A lifting chain must be joined to the film carriage that it carries, and come free of it for service without being opened.

Distances are from the mast's centre, heights from the joint. The chain runs at 41 mm, in a 30 mm slot between the mast's tubes, whose faces are at 60 mm. Its connecting link has two tabs, 11.4 mm apart inside, with M4 holes at 54 mm, 6.35 mm above and below the joint. The tabs end at 61 mm. On the carriage is an upright lug, its face 6.3 mm to the side of the chain's middle, with two M10 clearance holes at 100 mm, 40 mm below and 10 mm above the joint; screws enter from the lug's far side.

Once unscrewed, the piece runs down with the chain through a notch 18 mm wide that ends at 119 mm. The pull reaches 2.7 kN. Forty a year.

The piece has to reach from the lug into the mast's slot and still pass an 18 mm notch, so it is flat: one mild steel plate 12 mm thick, laser-cut and zinc-plated.

Its tail is 82 mm high and carries two M10 threads, so that the screws need no nuts. The chain pulls 59 mm to the side of them. That moment, 2.7 kN x 59 mm = 160 N m, loads each screw with 3.2 kN across their 50 mm spacing.

From the tail the plate narrows to a nose 32 mm high. Where the nose begins, the section is still about 55 mm high, and bending there is only some 11 MPa.

The nose goes between the link's tabs, which a 12 mm plate would not. It is milled down to 11.3 mm at most on one face, from 3 mm behind the tabs to the tip. At 11.4 mm, the tabs' own gap, it would have no clearance and bind, since the zinc adds some 0.02 mm; 11.3 mm leaves about 0.08 mm. The tail ends at 84 mm, 24 mm clear of the mast.

CAD program (build123d, mm):

```python
"""Chain anchor, lying flat: x = 0 is the mast's centre, with the lug toward -x; y is the height from the joint; the face at z = 12 lies on the lug."""

import math
from itertools import pairwise
from build123d import *

ADD = Mode.ADD
CUT = Mode.SUBTRACT
THROUGH = (-4000, 4000)
CENTRE = [(0, 0)]
BOTH = (1, -1)


def sin(a):
    return math.sin(math.radians(a))


def ends(size):
    """A size about zero, or a pair, as (from, to)."""
    return tuple(sorted(size)) if isinstance(size, tuple) else (-size / 2, size / 2)


def pitch_radius(teeth):
    return CHAIN_PITCH / 2 / sin(180 / teeth)


CLEAR = {3: 3.4, 4: 4.5, 5: 5.5, 6: 6.6, 8: 9, 10: 11, 12: 13.5}  # ISO 273 clearance holes
CHAIN_PITCH = 12.7
CHAIN_H = 11.8
CHAIN_OUTER = 11.4
TAB_HOLE = 13.7
TAB_TOP = 20.8
LIFT_TEETH = 20
ANCHOR_X = -pitch_radius(LIFT_TEETH) - CHAIN_H / 2
ANCHOR_T = 12
ANCHOR_NOSE_T = CHAIN_OUTER - 0.1  # at most, before plating: the zinc adds 0.02
ANCHOR_BOLTS = [(ANCHOR_X + CHAIN_H / 2 - TAB_HOLE, side * CHAIN_PITCH / 2) for side in BOTH]
ANCHOR_NOSE = ANCHOR_X + CHAIN_H / 2 - TAB_TOP - 3
ANCHOR_LUG = ((-116, -84), (-56, 26))
ANCHOR_SCREWS = [(sum(ANCHOR_LUG[0]) / 2, z) for z in (-40, 10)]


def pull(sketch, span, axis="z", mode=ADD):
    low, high = ends(span)
    plane = {"x": Plane.YZ.offset(low), "y": Plane.XZ.offset(-high), "z": Plane.XY.offset(low)}[axis]
    extrude(sketch.moved(plane.location), amount=high - low, dir=plane.z_dir, mode=mode)


def outline(points):
    """A polygon; a third number rounds that corner."""
    with BuildSketch() as sketch:
        turn = sum(a[0] * b[1] - a[1] * b[0] for a, b in pairwise([*points, points[0]]))
        Polygon(*[q[:2] for q in (points if turn > 0 else points[::-1])], align=None)
        for x, y, r in (q for q in points if len(q) == 3 and q[2]):
            fillet(sketch.vertices().sort_by_distance((x, y, 0))[0], r)
    return sketch.sketch


def profile(points, span, axis="z", mode=ADD):
    pull(outline(points), span, axis, mode)


def block(u, v, span, r=0, axis="z", mode=ADD):
    (u0, u1), (v0, v1) = ends(u), ends(v)
    profile([(u0, v0, r), (u1, v0, r), (u1, v1, r), (u0, v1, r)], span, axis, mode)


def rounds(d, span, points=CENTRE, axis="z", mode=ADD):
    with BuildSketch() as sketch:
        with Locations(*points):
            Circle(d / 2)
    pull(sketch.sketch, span, axis, mode)


def holes(d, points=CENTRE, span=THROUGH, axis="z"):
    rounds(d, span, points, axis, CUT)


(back, front), (low, top) = ANCHOR_LUG
with BuildPart() as p:
    profile([(back, low, 6), (front, low, 6), (ANCHOR_X - 0.5, -16), (ANCHOR_X - 0.5, 16), (front, top, 6), (back, top, 6)], (0, ANCHOR_T))
    block((ANCHOR_NOSE, 0), 200, (ANCHOR_NOSE_T, ANCHOR_T), mode=CUT)  # thins the nose, which goes between the link's tabs
    holes(CLEAR[4], ANCHOR_BOLTS)
    holes(10, ANCHOR_SCREWS)

result = p.part
```
